In a 12 kV breaker, each phase leaves the tank sideways through a cast epoxy bushing. A conductor on the bushing's axis joins the flexible braid inside to the line outside. Distances count from the tank's outer face.
- The resin reaches from 109 mm inside to 214 mm outside. It is cast round the conductor and must hold it against turning and pulling.
- Inner end: an M20 nut of 10 mm, a braid end of 5 mm, a conical washer of 3.2 mm and a second 10 mm nut.
- Outer end: a 3 mm washer, an M20 lug up to 10 mm thick and two 10 mm nuts. A rubber cap grips the last 12 mm.
- 630 A continuously, at no more than 2.5 A/mm² in the plain conductor.
- The line may pull 500 N in any direction.
- Dry air inside; weather outside, -40 to +40 °C.
- 2,400 a year.

One straight rod from braid to line leaves no joint buried in the resin, where it could heat up unseen. Drawn copper bar of 20 mm already has the diameter of an M20 thread, so only its ends are worked: faced, chamfered 1.5 mm, threaded, and knurled behind each thread to key it in the epoxy. 

The section is 314 mm², which gives 630 / 314 = 2.0 A/mm². In the thread, with about 245 mm², it is 2.6 over a short length.

The rod is 399 mm long. Inside, 31 mm stand free for a stack of 28.2 mm. Outside, 45 mm take washer, lug, two nuts and the cap's grip: 3 + 10 + 20 + 12.

If the line pulled at the very tip, the thread's 16.9 mm core would see 500 × 45 / (0.098 × 16.9³) = 48 MPa, which is little for drawn copper.

CAD program (CadQuery, mm):

```python
"""Side terminal. Drawn bar, M20 at both ends; a knurl 15 mm long behind each thread keys it in the resin. Threads and knurls are not drawn."""

import cadquery as cq

SIDE_END = 214
SIDE_TAIL = -109
TERMINAL_D, TERMINAL_L = 20, 45  # line terminal: stud M20
BRAID_STUD_L = 31

rod = (
    cq.Workplane("XY", origin=(0, 0, SIDE_TAIL - BRAID_STUD_L))
    .circle(TERMINAL_D / 2)
    .extrude(SIDE_END + TERMINAL_L - SIDE_TAIL + BRAID_STUD_L)
    .faces("<Z or >Z")
    .edges()
    .chamfer(1.5)
)

result = rod
```
